- The deck of a circuit breaker is 4 mm sheet and carries heavy insulating poles. This part stiffens it beside the front screws of the left pole.
- Datum: x from the truck's middle, y rearward from the front shield, z from the floor. The deck's underside is at z 701.
- The two M12 screws are at y 215, x -360 and -200. In a short circuit one is pulled up and the other pressed down, with 9 kN each.
- Supports: a side plate at x -376, and the edge of a 10 mm bracket at x -190. That edge is 60 mm high, starts at y 240 and is braced rearward by a gusset of the same height.
- Room under the deck: y 230, where the screws' washers end, to y 262, where a guide tube begins.
- Indoor use, 600 a year.

Two opposite forces of 9 kN, 160 mm apart, try to twist the deck between side plate and bracket. With 186 mm between these supports, each end takes 9 × 160 / 186 = 7.7 kN. The bending moment is greatest at the outer screw, 16 mm from the side plate: 7.7 × 16 = 124 N m.

A 100 mm band of the deck alone has a section modulus of 100 × 4² / 6 = 267 mm³ and would see about 460 MPa, so it would yield. A bar 6 mm thick and 60 mm high, set on edge, has 6 × 60² / 6 = 3600 mm³ and sees 34 MPa.

The 60 mm height also matches the bracket's edge and the gusset, so the weld to the bracket runs the full height. The bar lies at y 240 to 246, which leaves 10 mm to the washers.

It is S235 flat bar, sawn to 186 mm, welded in and coated with the frame. It needs no holes.

The model, in CadQuery:

```python
"""Left deck rib. x is the truck's; y 0 is the rib's front face, at the truck's y 240, and z 0 the deck's underside, at its z 701."""

import cadquery as cq

WALL = 4
CASE_X = 380
INNER_X = CASE_X - WALL
SCREW_X = -140
NUT_W = 100
DECK_RIB_H = 60
DECK_RIB_T = 6

start = -INNER_X
end = SCREW_X - NUT_W / 2

result = (
    cq.Workplane("XY")
    .box(end - start, DECK_RIB_T, DECK_RIB_H, centered=False)
    .translate((start, 0, -DECK_RIB_H))
)
```
